Under the table of a motion platform, two upright bearing walls carry the leg joints. A rib between them keeps them apart and upright. It moves with the table, so it should be light.

Datum: the middle of the seat plate's outer face; z points away from the table, y from wall to wall.
- The plate's inner face is at z = 20.
- The walls' inner faces are 136 mm apart. The walls are 32 mm thick and end at z = 103.
- Each wall has a slot through its top, 18 mm wide and 19 mm deep.
- Two M8 screws through each wall, at z = 39 and 64, reach 16.5 mm past its inner face.
- Joint pins with 32 mm nuts are slid in across the middle: keep clear above z = 80 for y within ±16.
- One leg can push a wall along y with up to 6.1 kN.
- 90 a year, indoors.

Low mass points to aluminium, and a flat shape at 90 a year to milling from 6061 plate.

The rib is 17.9 mm thick. It is 135.94 mm long between the walls: 0.06 mm less than their gap, so it slides in, yet the screws can draw the walls up to it. Chamfers of 1 mm at the lower corners lead it in. Four M8 threads, 19 mm deep, take the wall screws.

At the top, two tongues 19 mm high reach out through the walls' slots and line the rib up with them. A 10 mm hole at each inside corner cuts the corner away, so the wall's edge cannot ride on a cutter's radius.

The pins need a way through, so the middle dips to z = 48 as a saddle. It is flat to beyond y = ±16 and then rises to both tongues. The dip leaves a section of 28 x 17.9 mm, the smallest between the walls; the seat plate works beside it.

The part in build123d (millimetres):

```python
"""Upper web: the rib, drawn lying flat. x is the brief's y, y is the brief's z, and z runs through the thickness from one broad face. The cheeks are the brief's walls."""

from build123d import *

TAP_DRILL = {3: 2.5, 5: 4.2, 6: 5, 8: 6.8, 10: 8.5, 12: 10.2}
DRILL_PAST = 2.5  # a blind hole is drilled this much deeper than it is tapped or reamed
UPPER_SEAT = (190, 103)
SEAT_L = 200
SEAT_T = 20
CHEEK_T = 32
WEB_T, WEB_PLAY, TONGUE_H, WEB_SCREW_Z, WEB_THREAD = 18, 0.1, 19, (39, 64), 19
WEB_TOP, WEB_VALLEY, WEB_ROUND, WEB_RELIEF, WEB_RELIEF_OFF = 60, (22, 48), 10, 10, 3
WEB_END_PLAY, WEB_LEAD_IN = 0.06, 1  # f7: comes off the web's length between the cheeks
WEB_END = SEAT_L / 2 - CHEEK_T - WEB_END_PLAY / 2
DOWN = (Align.CENTER, Align.CENTER, Align.MAX)


def web_outline(seat):
    """Corners (y, z) or (y, z, radius): a saddle whose two tongues lie in the cheeks."""
    top = seat[1]
    half = [(WEB_END - WEB_LEAD_IN, SEAT_T), (WEB_END, SEAT_T + WEB_LEAD_IN), (WEB_END, top - TONGUE_H), (SEAT_L / 2, top - TONGUE_H), (SEAT_L / 2, top), (WEB_TOP, top), (*WEB_VALLEY, WEB_ROUND)]
    return half + [(-y, *rest) for y, *rest in half[::-1]]


def web_reliefs(seat):
    return [(side * (WEB_END + WEB_RELIEF_OFF), seat[1] - TONGUE_H - WEB_RELIEF_OFF) for side in (-1, 1)]


def rounded_outline(corners, plane=Plane.XY):
    with BuildSketch(plane) as outline:
        Polygon(*[corner[:2] for corner in corners], align=None)
        for x, y, radius in (corner for corner in corners if len(corner) == 3):
            fillet(outline.vertices().sort_by_distance((x, y))[0], radius)
    return outline.sketch


def sink(d, depth):
    """A flat-bottomed hole below each current location."""
    Cylinder(d / 2, depth, align=DOWN, mode=Mode.SUBTRACT)


def tapped(m, depth):
    sink(m, depth)
    sink(TAP_DRILL[m], depth + DRILL_PAST)


def facing(origin, way):
    """A place on a face: z points out of the metal."""
    return Plane(origin, z_dir=way).location


seat = UPPER_SEAT

with BuildPart() as part:
    extrude(rounded_outline(web_outline(seat)), WEB_T - WEB_PLAY)
    with Locations(*web_reliefs(seat)):
        Hole(WEB_RELIEF / 2)
    with Locations(*[facing((side * WEB_END, z, (WEB_T - WEB_PLAY) / 2), (side, 0, 0)) for side in (-1, 1) for z in WEB_SCREW_Z]):
        tapped(8, WEB_THREAD)

result = part.part
```
